In the ankle joint of a leg orthosis, a stack of disc springs stands in a channel. This part closes the channel and sets the joint's neutral angle.
- The channel has an M14x1 thread, 16 mm long, open at the top.
- The stack ends in a steel washer, 12.5 outside and 6.2 inside, which this part presses down.
- A 6 mm spindle comes through the washer and ends 2.7 mm above it. It carries a 9 mm retaining clip directly on the washer.
- Spindle and clip rise by up to 5.3 mm as the ankle moves.
- A bought M8x8 set screw must stop the spindle's rise, and be adjustable on its own from above.
- In a stumble the spindle hits that stop with 7.2 kN.
- Sweat and rain get in. A technician adjusts it with hand tools.
- 600 a year.

Two adjustments share one hole, so I nest them: a hollow M14x1 screw with an M8 thread through its upper half for the stop screw. It is turned from 303 stainless, which cuts threads cleanly and stands rain. Sweat can pit it, sooner than 304, so the technician looks it over at each adjustment.

The lower 7.5 mm is opened to 10 mm. The 9 mm clip has 0.5 mm all round there, and its top rises to 0.7 + 5.3 = 6.0 mm, so it never touches the thread above. The end face still bears on the washer between 10 and 12.5 mm.

Total length is 14.5 mm, which leaves 7 mm of M8 thread. With 6.5 mm engaged and half the thread's cylinder in shear, the area is about 73 mm², so 7.2 kN gives roughly 100 MPa.

A slot 2 mm wide and 1.5 deep across the top turns the screw, and leaves the set screw's socket free. For the full rise the set screw's tip sits 2.7 + 5.3 = 8.0 mm above the washer and its top at 16.0, 1.5 mm proud of this part, so a plain blade can't enter the slot. It takes a tubular driver, 8.5 mm inside and 12.5 outside, with two prongs just under 2 mm thick. A 4 mm hex key goes through the tube, so the technician can hold this part while turning the set screw. Both threads get medium threadlocker, as walking could otherwise shift the settings. Turning a screw breaks the bond, so after an adjustment it comes out, is cleaned and goes back to its new setting with fresh threadlocker. Both ends are chamfered 0.6 mm to start the fine thread.

The part in FreeCAD (millimetres):

```python
"""Alignment screw. Sets the ankle's neutral angle; the travel screw is nested in it."""

import FreeCAD as App
import Part
from FreeCAD import Vector

CHANNEL_THREAD = 14
ALIGN_L = 14.5
ALIGN_ROOM = 10
ALIGN_ROOM_L = 7.5
TRAVEL_D = 8


def turned_from(*profile):
    """A round piece about Z, from the (radius, height) corners of its half section."""
    points = [Vector(r, 0, z) for r, z in profile]
    face = Part.Face(Part.makePolygon(points + points[:1]))
    return face.revolve(Vector(0, 0, 0), Vector(0, 0, 1), 360)


outside, room, inside = CHANNEL_THREAD / 2, ALIGN_ROOM / 2, TRAVEL_D / 2
screw = turned_from((room, 0), (outside - 0.6, 0), (outside, 0.6), (outside, ALIGN_L - 0.6), (outside - 0.6, ALIGN_L), (inside, ALIGN_L), (inside, ALIGN_ROOM_L), (room, ALIGN_ROOM_L))
screw = screw.cut(Part.makeBox(20, 2, 3, Vector(-10, -1, ALIGN_L - 1.5)))

result = screw
Part.show(result)
```
